Design the middle layer of a quadrotor's rotor arm. Aluminium skins of 0.5 mm cover both faces. Distances run outward from the aircraft's centre.

Requirements:
- At 223.5 mm a motor with a 25.6 mm foot stands on four M3 screws, on a cross of 16 and 19 mm set at 45 degrees to the arm. It lifts 7.8 N.
- Three 2.4 mm wires, 2.5 mm apart, rise into the motor at 213 mm and may not touch metal.
- Two M3 screws hold the arm to the deck at 76 mm, 11.5 mm either side.
- A fixed upright, 4 mm thick, stands in the arm's way from 47.5 to 55 mm. The arm must draw off outward past it.
- Beyond 55 mm the upright overhangs, 4.75 mm over the deck. A rubber pad from 56.5 to 61.5 mm stands 0.4 mm above the deck, and the arm slides over it.
- 400 a year, used dry.

The arm has to slide through a low gap and still be stiff. Of the 4.75 mm under the overhang, the pad takes 0.4 and the skins 1.0. A 3 mm core leaves 0.35 mm for glue and play.

Routed plywood does the core's work, which is to keep the skins apart: in the 20 mm wide beam the shear is only 7.8/(20 x 3.5) = 0.11 MPa.

The root widens to 35 mm, so that the deck screws keep over 4 mm of wood at the edge. A 4.35 mm slot, open toward the centre, passes the upright and ends at 56.25 mm; practically the whole pad then presses on solid arm. Radii of 22 mm blend the root into the beam and the beam into a 39 mm round pad under the motor.

The wire slot is 8.4 x 3.4 mm, for three wires that take 7.4 mm side by side. With the skins cut back around it, the wires meet only wood.

The model, in CadQuery:

```python
"""Arm core."""

import math
import cadquery as cq

ROTOR_R = 223.5
QUARTERS = (0, 90, 180, 270)
SKIN, CORE = 0.5, 3
PANEL = CORE + 2 * SKIN
SLOT_PLAY, PANEL_PLAY = 0.3, 0.35  # along a slot, and across it; no glue goes between arm and upright, and epoxy only seals the core's cut edges
RELIEF_R = 1.1  # in the slot's corners, for a cutter of 2
M3_HOLE = 3.3
ARM_W, ARM_ROOT_W, ARM_PAD_D = 20, 35, 39
ARM_START, ARM_ROOT_END, ARM_NECK = 43, 90, 104
ARM_ROOT_R, ARM_BLEND_R = 12, 22
ARM_SCREWS = [(76, -11.5), (76, 11.5)]
MOTOR_CROSS = (16, 19)  # four M3 in the foot of a 2212 motor
MOTOR_HOLES = [(MOTOR_CROSS[k % 2] / 2 * math.cos(math.radians(a + 45)), MOTOR_CROSS[k % 2] / 2 * math.sin(math.radians(a + 45))) for k, a in enumerate(QUARTERS)]
SHAFT_HOLE, LEAD_SLOT_X, LEAD_SLOT = 7, -10.5, (8.4, 3.4)  # under the motor
UPRIGHT_NECK = 55


def mortise(start, end):
    """A slot along x for a sandwich panel, with a relief in each corner."""
    length, width, inset = end - start + SLOT_PLAY, PANEL + PANEL_PLAY, 1.3 * RELIEF_R
    return (
        cq.Workplane("XY", origin=((start + end) / 2, 0, 0))
        .rect(length, width)
        .extrude(CORE)
        .rarray(length - inset, width - inset, 2, 2)
        .circle(RELIEF_R)
        .extrude(CORE)
    )


root, beam = ARM_ROOT_W / 2, ARM_W / 2
side = [(ARM_START, root), (ARM_ROOT_END, root), (ARM_NECK, beam), (ROTOR_R, beam)]
slot = mortise(0, UPRIGHT_NECK + RELIEF_R)  # open toward the centre: with its two screws out, the arm draws off
pad = cq.Workplane("XY", origin=(ROTOR_R, 0, 0)).circle(ARM_PAD_D / 2).extrude(CORE)

result = (
    cq.Workplane("XY")
    .polyline([(x, -y) for x, y in side] + side[::-1])
    .close()
    .extrude(CORE)
    .union(pad)
    .edges("|Z")
    .filter(lambda e: ARM_START + 1 < e.Center().x < ROTOR_R)
    .fillet(ARM_BLEND_R)
    .edges("|Z and <X")
    .fillet(ARM_ROOT_R)
    .cut(slot)
    .pushPoints(ARM_SCREWS + [(ROTOR_R + x, y) for x, y in MOTOR_HOLES])
    .circle(M3_HOLE / 2)
    .cutBlind(CORE)
    .pushPoints([(ROTOR_R, 0)])
    .circle(SHAFT_HOLE / 2)
    .cutBlind(CORE)
    .pushPoints([(ROTOR_R + LEAD_SLOT_X, 0)])
    .slot2D(*LEAD_SLOT, angle=90)
    .cutBlind(CORE)
)
```
